Four nested sheet-steel pieces of a stapler turn on one pin, and I'd like you to design it. All have 4.15 mm holes. Measured from the outer face of the near arm wall, the walls lie at:

- arm: 0 to 1.21 and 21.39 to 22.6 mm
- hinge bracket: 2.47 to 3.68 and 18.92 to 20.13 mm
- staple channel: 3.74 to 4.65 and 17.95 to 18.86 mm
- lid: 4.75 to 5.51 and 17.09 to 17.85 mm

The pin goes in from one side, through all eight holes, after everything else is in place, and must never come out. It shows on both sides of the stapler, so no sharp edges. Keep within 2.5 mm outside either arm wall.

The worst load is about 230 N between arm and bracket, when someone presses the rear edge of the cap. Turning is slow and by hand, in dry offices. We need 300,000 a year.

Eight holes in line and access from one side suggest a headed pin that is closed at its far end, with no clip to lose.

A 4 mm shank leaves 0.15 mm in the holes, so the pieces turn freely. Strength is no issue: 230 N over two sections of 12.6 mm² is about 9 MPa in shear. The shank is one diameter throughout, so the pin can be cold headed in C10C, which stays soft enough to close. Nickel keeps it bright.

The head is domed, 6.5 mm across and 1.8 mm high, and bears on the near arm wall. The shank is 22.6 mm long between head and tail, the full width of the arm.

The tail has a 2.6 mm bore, so that only a thin ring has to be rolled outward. A solid end would need a heavier blow, which could squeeze the arm's walls together. Rolled over, the tail is 5.6 mm across and 0.8 mm high, with rounded edges.

The model, in FreeCAD:

```python
"""Pivot pin."""

import math

import FreeCAD as App
import Part
from FreeCAD import Vector

PIN_D, PIN_HEAD_D, PIN_HEAD_H, PIN_RIM = 4, 6.5, 1.8, 0.3
PIN_BORE, PIN_TAIL_D, PIN_TAIL_H = 2.6, 5.6, 0.8  # the hollow tail is rolled over the arm's far ear
ARM_Y = 11.3

ear, end = -2 * ARM_Y, -2 * ARM_Y - PIN_TAIL_H
roll = 2 * PIN_RIM

# The domed head is a spherical cap, level at the axis
dome_h = PIN_HEAD_H - PIN_RIM
dome_r = ((PIN_HEAD_D / 2) ** 2 + dome_h**2) / (2 * dome_h)
half = math.asin(PIN_HEAD_D / 2 / dome_r) / 2
dome_mid = Vector(dome_r * math.sin(half), 0, PIN_HEAD_H - dome_r * (1 - math.cos(half)))

top = Vector(0, 0, PIN_HEAD_H)
rim = Vector(PIN_HEAD_D / 2, 0, PIN_RIM)
dome = Part.Arc(top, dome_mid, rim).toShape()

# Quarter rounds at the outside and the inside of the rolled tail
diag = roll * math.sqrt(0.5)
outer_x, inner_x = PIN_TAIL_D / 2 - roll, PIN_BORE / 2 + roll
outer_start = Vector(PIN_TAIL_D / 2, 0, end + roll)
outer_mid = Vector(outer_x + diag, 0, end + roll - diag)
outer_end = Vector(outer_x, 0, end)
inner_start = Vector(inner_x, 0, end)
inner_mid = Vector(inner_x - diag, 0, end + roll - diag)
inner_end = Vector(PIN_BORE / 2, 0, end + roll)

shank = Part.makePolygon([
    rim,
    Vector(PIN_HEAD_D / 2, 0, 0),
    Vector(PIN_D / 2, 0, 0),
    Vector(PIN_D / 2, 0, ear),
    Vector(PIN_TAIL_D / 2, 0, ear),
    outer_start,
])
bore = Part.makePolygon([
    inner_end,
    Vector(PIN_BORE / 2, 0, ear),
    Vector(0, 0, PIN_BORE / 4 + ear),
    top,
])

profile = Part.Wire(
    [dome]
    + shank.Edges
    + [
        Part.Arc(outer_start, outer_mid, outer_end).toShape(),
        Part.LineSegment(outer_end, inner_start).toShape(),
        Part.Arc(inner_start, inner_mid, inner_end).toShape(),
    ]
    + bore.Edges
)
pin = Part.Face(profile).revolve(Vector(0, 0, 0), Vector(0, 0, 1), 360)

result = pin
Part.show(result)
```
